Design the roof of a gas-heated drum's housing, on the tilting head of a canteen cooker. It covers a hot inner shield, lets the burnt gas out at the top, and gets wiped daily.

Origin: the tilt axis at mid-width, y up, z toward the mouth.
- Shield: 171 mm radius round a centre line at y 54, up to 400 °C. Leave at least 7 mm of air.
- The shield's flue openings total 54 cm², within x ±69, z 90 to 150.
- It stands on two side ledges, x 174 to 198 on each side, that slope from y 123 at z -100 to y -17 at z 229.
- Front plate: front face at z 229; it will be fitted to the roof's section.
- Rear cover: z -100, with M4 screws at (±80, 223) to be held by the roof.
- It carries no load but its own weight.
- Quantity: 600 a year.

A rolled roof would follow the shield, but flats need only a brake and are easier to wipe. So the section has five: a top 228 mm wide at y 234, two slopes, and two upright sides at x ±186, in the middle of the ledges. The tightest place is under the top, with 8 mm of air to the shield. The sides have 14.

Their lower edges are cut at the ledges' slope, so each side is about 51 mm high at the rear and 191 at the front.

Eleven slots, 60 x 8 mm at 16 mm pitch, lie over the shield's openings. Together they open 51 cm², nearly the shield's 54. But the gas must pass both in turn, and 1/√(1/54² + 1/51²) is only 37 cm², so at the same draught the roof costs the flue about 31 % of its flow. Whether the burner can spare that must be tried with the roof on. If it can't, slots 120 mm long about the same middle would open 104 cm² and cut the loss to 11 % at best: their ends lie beyond the shield's openings, and the gas reaches them only through the gap above the shield, 8 mm at its tightest.

At the rear a 21 mm lip turns down from the top. It stiffens that edge and has two 5.4 mm holes for the cover's clinched nuts. 1 mm 304 stainless needs no paint, which the flue would burn.

CAD program (OpenSCAD, mm):

```openscad
// Hood.

$fn = 96;
eps = 0.01;

SHEET = 1;
CLINCH_HOLE = 5.4;
VENT_W = 6;
VENT_L = 60;
VENT_PITCH = 16;
PIVOT_Z = 1084;
COOK_ANGLE = 23;
FACE = 229;
TAIL = -100;
LEDGE_Z = 1158;
HOOD_X = 186;
HOOD_EAVE = 174;
HOOD_TOP_X = 114;
HOOD_TOP = 234;
FLUE_Z = 120;
COVER_SCREWS = [for (s = [-1, 1], p = [[186, -70], [186, 95], [80, HOOD_TOP - 11]]) [s * p[0], p[1]]];

FLANGE_X = HOOD_TOP_X - 18;
FLANGE_H = 21;
RELIEF_W = 1;
RELIEF_L = 2.5 * SHEET;

// The head's y at which a level line of the cooking pose crosses its z.
function level(height, z) = (height - PIVOT_Z - z * sin(COOK_ANGLE)) / cos(COOK_ANGLE);

// Sheet behind the outline, bent at an inside radius of its thickness.
module folded() {
    difference() {
        offset(r = 2 * SHEET) offset(delta = -2 * SHEET) children();
        offset(r = SHEET) offset(delta = -2 * SHEET) children();
    }
}

// Top, slopes and sides, with the sides ending on the level ledge.
module shell() {
    foot = level(LEDGE_Z, FACE) - 10;
    difference() {
        translate([0, 0, TAIL])
            linear_extrude(FACE - TAIL)
                folded()
                    polygon([
                        [-HOOD_X, foot], [HOOD_X, foot],
                        [HOOD_X, HOOD_EAVE], [HOOD_TOP_X, HOOD_TOP],
                        [-HOOD_TOP_X, HOOD_TOP], [-HOOD_X, HOOD_EAVE]
                    ]);
        translate([-HOOD_X - 1, 0, 0])
            rotate([90, 0, 90])
                linear_extrude(2 * HOOD_X + 2)
                    polygon([
                        [foot - 10, TAIL - 1], [level(LEDGE_Z, TAIL - 1), TAIL - 1],
                        [level(LEDGE_Z, FACE + 1), FACE + 1], [foot - 10, FACE + 1]
                    ]);
    }
}

// Tail flange with its bend, reaching into the top.
module tail_flange() {
    translate([-FLANGE_X, 0, 0])
        rotate([90, 0, 90])
            linear_extrude(2 * FLANGE_X)
                intersection() {
                    folded()
                        translate([HOOD_TOP - FLANGE_H - 10, TAIL])
                            square([FLANGE_H + 10, 20]);
                    translate([HOOD_TOP - FLANGE_H, TAIL - 1])
                        square([FLANGE_H + 1, 1 + 3 * SHEET]);
                }
}

module slot(length, width) {
    hull()
        for (s = [-1, 1])
            translate([0, s * (length - width) / 2])
                circle(d = width);
}

difference() {
    union() {
        difference() {
            shell();
            // room for the tail bend and its reliefs
            translate([-FLANGE_X - RELIEF_W, HOOD_TOP - 2 * SHEET, TAIL - 1])
                cube([2 * (FLANGE_X + RELIEF_W), 3 * SHEET, RELIEF_L + 1]);
        }
        tail_flange();
    }

    for (p = COVER_SCREWS)
        if (p[1] > HOOD_EAVE)
            translate([p[0], p[1], TAIL - eps])
                cylinder(d = CLINCH_HOLE, h = SHEET + 2 * eps);

    // flue slots
    for (i = [-5:5])
        translate([i * VENT_PITCH, HOOD_TOP + eps, FLUE_Z])
            rotate([90, 0, 0])
                linear_extrude(SHEET + 2 * eps)
                    slot(VENT_L, VENT_W + 2);
}
```
